Welders push steel tube against loose stops to locate it on a flat table, whose 16 mm holes lie at 50 mm pitch. Design the stop that lies on the table top.

- It is held by a bolt with a 15.9 mm shank, whose nut has a flat face 22 mm across. The bolt can clamp 5 to 24 mm of tooling.
- Tightened by hand, the bolt pulls with about 1,000 N. The stop must then hold a 200 N push from the work, at a friction coefficient of 0.12.
- The edge that meets the work must be adjustable over at least one full pitch.
- For repeat jobs, two bolts in neighbouring holes must fix it to the grid.
- The bolt's knob is 24 mm across and stands 59 mm above the stop; the work must pass it.
- The tube's outer corners have a 4 mm radius.
- Expect spatter, grinding dust and damp workshop air.
- 2,400 are needed a year, too few for a die.

One bolt has to hold the stop by friction anywhere within a pitch. Friction acts above and below the plate: 1,000 x 0.12 x 2 = 240 N, against the 200 N asked for.

The stop is a strip of S355, 105 x 50 x 6 mm. At 6 mm it suits the bolt's grip and reaches 2 mm above the tube's rounded corner, so it meets a flat wall.

A 16.2 mm wide slot lets the bolt sit 49 to 81 mm from one end. Turned end for end, the strip gives 24 to 56 mm. Together these cover 57 mm, more than the pitch, and this bolt's knob stays at least 12 mm from the work. The nut still bears on 2.9 mm either side of the slot.

A round eye 22 mm from the first end takes a second bolt, whose knob stays 10 mm from the work. The other then sits at 72 mm, inside the slot, and the stop is pinned to the grid.

Laser cutting needs no die. Tumbling takes off burrs that would tilt the stop, and zinc plating keeps rust away.

CAD program (OpenSCAD, mm):

```openscad
// Flat stop.

$fn = 96;

STOP_W = 50;
STOP_T = 6;
STOP_R = 1;
SLOT_W = 16.2;
STOP_L = 105;
STOP_EYE = 22;  // a second bolt in the eye pins the stop to the grid
STOP_SLOT = [49, 81];

module plate() {
    linear_extrude(STOP_T)
        difference() {
            translate([STOP_R, STOP_R - STOP_W / 2])
                offset(r = STOP_R)
                    square([STOP_L - 2 * STOP_R, STOP_W - 2 * STOP_R]);
            hull()
                for (x = STOP_SLOT)
                    translate([x, 0])
                        circle(d = SLOT_W);
            translate([STOP_EYE, 0])
                circle(d = SLOT_W);
        }
}

plate();
```
